A whip aerial hangs below one arm stub of a drone, and this half clamp holds it there. An upper half, which carries a mast, closes round the stub from the other side.

Datum: the stub's axis where the aerial stands. The stub is a 2 mm plastic skin that tapers from 45.3 mm, 15 mm inboard of the datum, to 43.4 mm, 15 mm outboard. The upper half's flat ears end 0.5 mm short of the axis plane. They have M3 screw positions 31 mm to each side and 8 mm inboard and outboard: threads on one side (call it +x), clearance holes on the other.

The aerial's base has an M12 × 1 stud, 8 mm long, under a 20 mm shoulder that must seat 33 mm from the axis. Its lead goes on through the stub's wall. Aerial and base weigh 26 g; landings reach 3 g, and grass and hands knock the whip. Rain. 120 a year.

The stub is thin plastic, so the clamp must fit all round it and not bite. I mill it from 6061-T6, 30 mm long, with a conical bore that follows the stub's taper, and bed it in sealant against rain.

The arch has a 25.5 mm outer radius, which leaves 2.8 mm of wall at the thick end of the cone. That is plenty for a 26 g aerial; knocks set the size more than landings do.

A flat 22 mm wide at 33 mm from the axis seats the aerial's 20 mm shoulder. The M12 × 1 hole there runs right through to the stub. About 11 mm of metal takes the whole 8 mm stud and still lets the lead pass.

The ears are 6 mm thick and stop 0.5 mm short of the axis plane, so 1 mm stays between the halves for tightening. They have 3.4 mm holes at +x, facing the other half's threads, and M3 threads on the other side.

The part in FreeCAD (millimetres):

```python
"""Whip clamp, about the stub's axis where the aerial stands. It is drawn upside down: y points down to the aerial, z outboard along the stub."""

import math
import FreeCAD as App
import Part
from FreeCAD import Vector

CLEAR = {2: 2.4, 3: 3.4, 4: 4.5}  # clearance holes
STUB_D = 42
STUB_ROOT = 150
STUB_ROOT_D = 53
STUB_TAPER_END = 318
LEAD_IN = 0.5  # chamfer of a bore or an end that is put together
MAST_AT = 282
CLAMP_W, CLAMP_R, CLAMP_TOP, CLAMP_FLAT, CLAMP_EAR, CLAMP_EAR_T, CLAMP_GAP, CLAMP_CORNER = 30, 25.5, 33, 22, 35, 6, 1, 4.5
CLAMP_SCREWS = (62, 16)  # across and along the stub
WHIP_THREAD = 12


def corners(size, at=(0, 0)):
    return [(at[0] + sx * size[0] / 2, at[1] + sy * size[1] / 2) for sx in (-1, 1) for sy in (-1, 1)]


def stub_d(distance):
    return STUB_D + (STUB_ROOT_D - STUB_D) * (STUB_TAPER_END - distance) / (STUB_TAPER_END - STUB_ROOT)


def centred_box(x, y, z):
    return Part.makeBox(x, y, z, Vector(-x / 2, -y / 2, -z / 2))


bore = WHIP_THREAD
base = Vector(0, 0, -CLAMP_W / 2)
Y = Vector(0, 1, 0)

clamp = Part.makeCylinder(CLAMP_R, CLAMP_W, base)
clamp = clamp.multiFuse([
    centred_box(2 * CLAMP_EAR, CLAMP_GAP + 2 * CLAMP_EAR_T, CLAMP_W),
    centred_box(CLAMP_FLAT, 2 * CLAMP_TOP, CLAMP_W),
]).removeSplitter()
inner_corners = [
    e for e in clamp.Edges
    if e.CenterOfMass.y > 0
    and abs(e.CenterOfMass.z) < 0.01
    and abs(math.hypot(e.CenterOfMass.x, e.CenterOfMass.y) - CLAMP_R) < 0.01
]
clamp = clamp.makeFillet(CLAMP_CORNER, inner_corners)

# only the half beyond the gap
clamp = clamp.common(Part.makeBox(
    4 * CLAMP_EAR, 2 * CLAMP_TOP, 2 * CLAMP_W,
    Vector(-2 * CLAMP_EAR, CLAMP_GAP / 2, -CLAMP_W)))

clamp = clamp.cut(Part.makeCone(
    stub_d(MAST_AT - CLAMP_W / 2) / 2, stub_d(MAST_AT + CLAMP_W / 2) / 2, CLAMP_W, base))

# bore for the whip, with its lead-in
clamp = clamp.cut(Part.makeCylinder(bore / 2, CLAMP_TOP / 2, Vector(0, CLAMP_TOP / 2, 0), Y))
clamp = clamp.cut(Part.makeCone(bore / 2, bore / 2 + LEAD_IN, LEAD_IN, Vector(0, CLAMP_TOP - LEAD_IN, 0), Y))

for x, z in corners(CLAMP_SCREWS):
    clamp = clamp.cut(Part.makeCylinder((CLEAR[3] if x > 0 else 3) / 2, CLAMP_TOP, Vector(x, 0, z), Y))

result = clamp.removeSplitter()
Part.show(result)
```
